Two flexible lines, each 5 mm thick, run down outside a robot's wrist to its tool head. This part leads them past the joint, so that they turn with the head and don't rub on the wrist.

- Fixed under a round flange, 66 mm across; its underside is z = 0.
- Two M3 threads in the flange, on a 58 mm circle, 22.5° to each side of the lines' direction.
- The fixed wrist housing above ends at z = 25, where it is 95 mm across; it widens to 101 mm at z = 31. The lines must pass outside it while the flange turns.
- The head's top lies at z = -33. The lines enter it 88 and 108 mm out from the flange's axis, so they bend outward under this part.
- The lines slide lengthwise as the arm moves; they must not chafe or touch each other.
- Disinfectant; 50 a year.

The lines slide, so the guide itself should be slippery: 3 mm acetal sheet, cut flat in one pass and then rounded at the lines' holes. A metal eye would need bushes.

At the housing's end, its radius of 47.5 mm plus half a line puts each line's middle at least 50 mm out. Where the housing is 101 mm across, that grows to 50.5 + 2.5 = 53 mm, so a line that rises straight from a hole 52 mm out would clear the end and rub higher up by about 1 mm. I set the two holes 56 mm out and 9 mm apart, which leaves 3 mm there, or 2.5 mm when a line lies against the inner side of its hole. They are 6 mm wide, for 1 mm of play, with 3 mm of acetal between them.

The lines lean and slide over the holes' rims, and square rims would chafe them: after cutting, the rims are rounded by 1 mm on both faces. That widens each hole to 8 mm at the faces, and leaves 1 mm of acetal between the two there.

The plate is 30 mm wide at its two M3 screws and narrows to 20 mm at the free end, 62 mm out. Its corners are rounded by 3 mm, so that they don't catch gloves. At 3 mm thick it takes little of the space above the head.

The part in build123d (millimetres):

```python
"""Line eye. Its top on z = 0."""

import math
from build123d import *

LINE_D = 5
NECK_THICK = 12
EYE_X, EYE_THICK, EYE_CIRCLE, LINE_PITCH = -56, 3, 58, 9
UP = (0, 0, 1)
DOWN = (0, 0, -1)
CLEARANCE = {2: 2.4, 2.5: 2.9, 3: 3.4, 4: 4.5, 5: 5.5, 6: 6.6, 8: 9, 10: 11}


def sin(degrees):
    return math.sin(math.radians(degrees))


def cos(degrees):
    return math.cos(math.radians(degrees))


def facing(at, way):
    """A place for a hole or screw: on a face, with z out of it."""
    return Plane(at, z_dir=way).location


def bolt_circle(d, count, z=0, start=0, way=UP):
    return [facing((d / 2 * cos(start + 360 * k / count), d / 2 * sin(start + 360 * k / count), z), way) for k in range(count)]


def eye_screws(z):
    return bolt_circle(EYE_CIRCLE, 8, z, 22.5, DOWN)[3:5]


def eyes():
    return [Vector(EYE_X, side * LINE_PITCH / 2, -NECK_THICK - EYE_THICK / 2) for side in (-1, 1)]


x, y, _ = eye_screws(0)[0].position
with BuildPart() as eye:
    with BuildSketch() as outline:
        Polygon((x + 4, -y - 4), (x + 4, y + 4), (x - 6, y + 4), (EYE_X - 6, LINE_PITCH + 1), (EYE_X - 6, -LINE_PITCH - 1), (x - 6, -y - 4), align=None)
        fillet(outline.vertices(), 3)
        with Locations(*[(at.X, at.Y) for at in eyes()]):
            Circle(LINE_D / 2 + 0.5, mode=Mode.SUBTRACT)
        with Locations((x, y), (x, -y)):
            Circle(CLEARANCE[3] / 2, mode=Mode.SUBTRACT)
    extrude(amount=-EYE_THICK)
    fillet(eye.edges().filter_by(GeomType.CIRCLE).group_by(SortBy.LENGTH)[-1], 1)  # the rims that the lines slide over, on both faces

result = eye.part
```
